- Shuts the front of a small gear case, so that fingers and granulate stay out of a pinion.
- Datum: the pinion's axis, on the case's flat front face, seen from the front.
- The face runs from 35 left to 34 right and 30 up and down.
- To be covered: a round opening, 32 across at its mouth, on the axis; and two sunk screw heads in 7.5 holes, at 7.5 left, 20.7 up and 7.5 right, 20.7 down.
- M3 threads, 7 deep: 29 left and 23 up or down; on the axis line, 24 up or down.
- A 6 mm shaft turns to and fro through the cover. A pointer on it begins 5 in front of the face.
- No load but a hand's push. 20 a year.

A flat plate does this, laser-cut from 3 mm aluminium sheet. That is stiff enough for a push and leaves 2 mm behind the pointer.

It needn't hide the whole case. To the left it runs to the edge at 35, because two of the threads lie out there. To the right the opening ends at 16, so the plate stops at 18, still 2 beyond it. The height is the case's own 60, which covers the sunk heads as well. Corners are rounded by 3.

The shaft gets a hole of 7, half a millimetre clear all round, too small for a finger. Four 3.4 holes take M3 x 8 screws, which reach 5 into the threads.

The part in CadQuery (millimetres):

```python
"""Gear cover."""

import cadquery as cq

CLEAR = {3: 3.4, 4: 4.5, 5: 5.5, 6: 6.6}
THIN = 3
CASE_U = (-35, 34)
CASE_HALF = 30
CASE_COVER_HOLES = ((-29, -23), (-29, 23), (0, -24), (0, 24))

result = (
    cq.Workplane("XY")
    .box(18 - CASE_U[0], 2 * CASE_HALF, THIN, centered=(False, True, False))
    .translate((CASE_U[0], 0, 0))
    .edges("|Z")
    .fillet(3)
    .cut(cq.Workplane("XY").circle(7 / 2).extrude(THIN))
    .cut(cq.Workplane("XY").pushPoints(CASE_COVER_HOLES).circle(CLEAR[3] / 2).extrude(THIN))
)
```
